This screw locks a hand-turned rotary table before a cut. It runs radially through an M5 thread in the iron housing and presses on the table's iron drum.

Measured from the table's axis, the drum's surface is at 34 mm and the housing's outer face, at the screw's height, at 42.8 mm. The table's rim is at 40 mm, and its underside is 4 mm above the screw's axis.

The lock must hold 2.5 N m. The drum is pushed against the far side of its bore, so friction, about 0.12, acts at two places. Light work should need fingers only, and a tool may be used for the full load. The drum must not be scarred, since it is also a running surface. It is used many times a day among oil and chips. We need 1,000 a year.

Holding 2.5 N m takes 2.5 / (2 x 0.12 x 0.034) = 306 N, or about 0.2 x 0.005 x 306 = 0.31 N m on an M5 screw. That is about the most that fingers give, so the head has both a knurl and a screwdriver slot, 1 mm wide and 1.5 deep.

The screw is turned from brass, which is softer than the drum and takes the marks itself. The tip is a 3.5 mm dog, 1.2 mm long. It is thinner than the thread's core, so a tip that spreads can still be wound out.

The head is 10 mm across. The shank is 14.5 mm long, which keeps the head nearly 6 mm off the housing when tight, and a 3 mm cone follows. The full head starts 51.5 mm from the table's axis, well outside the rim, and offers 9 mm to the fingers.

The model, in CadQuery:

```python
"""Lock screw. z runs outward from its tip, which is 34 mm from the table's axis when tight."""

from math import cos, pi, radians, tan
import cadquery as cq

EDGE = 0.5
KNURL_PITCH, KNURL_ANGLE, KNURL_DEEP, KNURL_FLANK, KNURL_LAND = 1.2, 30, 0.25, 45, 0.05  # diamond knurl, DIN 82 RGE
LOCK_D, LOCK_DOG_D, LOCK_DOG_L, LOCK_SHANK, LOCK_CONE, LOCK_L = 5, 3.5, 1.2, 14.5, 3, 26.5
LOCK_HEAD_D, LOCK_SLOT_W, LOCK_SLOT_DEEP = 10, 1, 1.5

low, top = LOCK_SHANK + LOCK_CONE, LOCK_L - EDGE
count, root = round(pi * LOCK_HEAD_D * cos(radians(KNURL_ANGLE)) / KNURL_PITCH), LOCK_HEAD_D / 2 - KNURL_DEEP
half = pi * root / count
rows = round((top - low) * tan(radians(KNURL_ANGLE)) / half)
step = (top - low) / rows

# the turned blank, with its rim at the root of the knurl
LOCK_SCREW = [
    (0, 0),
    (LOCK_DOG_D / 2 - 0.3, 0),
    (LOCK_DOG_D / 2, 0.3),
    (LOCK_DOG_D / 2, LOCK_DOG_L),
    (LOCK_D / 2, LOCK_DOG_L + 0.6),
    (LOCK_D / 2, LOCK_SHANK),
    (LOCK_HEAD_D / 2, low),
    (root, low),
    (root, top),
    (LOCK_HEAD_D / 2, top),
    (LOCK_HEAD_D / 2 - EDGE, LOCK_L),
    (0, LOCK_L),
]
blank = cq.Workplane("XZ").polyline(LOCK_SCREW).close().revolve(360, (0, 0), (0, 1))

# one point of the diamond knurl, repeated in staggered rows
point = (
    cq.Workplane("YZ", origin=(root - KNURL_LAND, 0, low))
    .polyline([(half - KNURL_LAND, 0), (0, step - KNURL_LAND), (KNURL_LAND - half, 0), (0, KNURL_LAND - step)])
    .close()
    .extrude(KNURL_DEEP + KNURL_LAND, taper=KNURL_FLANK)
    .val()
)
knurl = cq.Workplane().newObject(
    [
        point.moved(cq.Location((0, 0, row * step), (0, 0, 1), 360 * (k + row / 2) / count))
        for row in range(1, rows)
        for k in range(count)
    ]
)

slot = cq.Workplane("XY", origin=(0, 0, LOCK_L - LOCK_SLOT_DEEP)).box(
    2 * LOCK_HEAD_D, LOCK_SLOT_W, LOCK_SLOT_DEEP, centered=(True, True, False)
)

result = blank.union(knurl).cut(slot)
```
